Under the metal deck of a servo, a small circuit board reads a magnet that turns above it. This part sets the board's place. Heights are down from the deck's face.

- Deck: a round recess 7.15 mm across and 1 mm deep, on the magnet's axis. Two M1.6 threads lie 5.7 mm to either side.
- Board: upper face at 4.4 mm, with 1.8 mm holes in line with the threads. The same two screws come up through it.
- On the axis the board carries a chip 1.75 mm high.
- A spindle 4.2 mm across turns on the axis and ends at 1.75 mm.
- It must not disturb a magnetic field or short the board.
- Up to 80 C inside.
- 3,000 a year, at low piece cost.

The part has to insulate, be non-magnetic and keep its height when warm. Glass-filled nylon, PA6-GF30, does all three. One simple two-plate mould makes it without later machining, which suits 3,000 a year.

A 1.2 mm plate lies against the deck. Its 7 mm pilot rises 0.8 mm into the recess and centres the holder on the magnet's axis, with 0.15 mm of play. The 5 mm bore leaves the spindle 0.4 mm all round.

Two posts reach down to 4.4 mm and carry the board. They start at 4.2 mm across and taper by 1 degree so that they leave the mould. Each has a 1.8 mm hole, and one screw clamps board, post and plate to the deck. Between the posts the chip stands free, with 1.45 mm between it and the plate.

The plate is no wider than it must be: 8.4 mm round the pilot and 4.6 mm at the posts.

The model, in build123d:

```python
"""Sensor holder. Its plate lies against the deck at z = 0, the pilot enters the deck, and the posts carry the board."""

from build123d import *

LEAD_IN = 0.3
SMALL_HOLE = 1.8
HOLDER_H, HOLDER_WALL, HOLDER_W, HOLDER_BORE, HOLDER_POST_D = 4.4, 1.2, 8.4, 5, 4.2
HOLDER_PILOT_D = 7
HOLDER_PILOT_H = 0.8
DRAFT = 1
SENSOR_SCREW_Y = 5.7
UP = (Align.CENTER, Align.CENTER, Align.MIN)


def holder_outline():
    with BuildSketch() as plate:
        SlotCenterToCenter(2 * SENSOR_SCREW_Y, HOLDER_POST_D + 0.4, rotation=90)
        Circle(HOLDER_W / 2)
    return plate.sketch


with BuildPart() as holder:
    extrude(holder_outline(), HOLDER_WALL, dir=(0, 0, -1))
    Cylinder(HOLDER_PILOT_D / 2, HOLDER_PILOT_H, align=UP)
    chamfer(holder.edges().group_by(Axis.Z)[-1], LEAD_IN)
    with BuildSketch(Plane.XY.offset(-HOLDER_WALL)):
        with GridLocations(0, 2 * SENSOR_SCREW_Y, 1, 2):
            Circle(HOLDER_POST_D / 2)
    extrude(amount=HOLDER_WALL - HOLDER_H, taper=DRAFT)
    Hole(HOLDER_BORE / 2)
    with GridLocations(0, 2 * SENSOR_SCREW_Y, 1, 2):
        Hole(SMALL_HOLE / 2)

result = holder.part
```
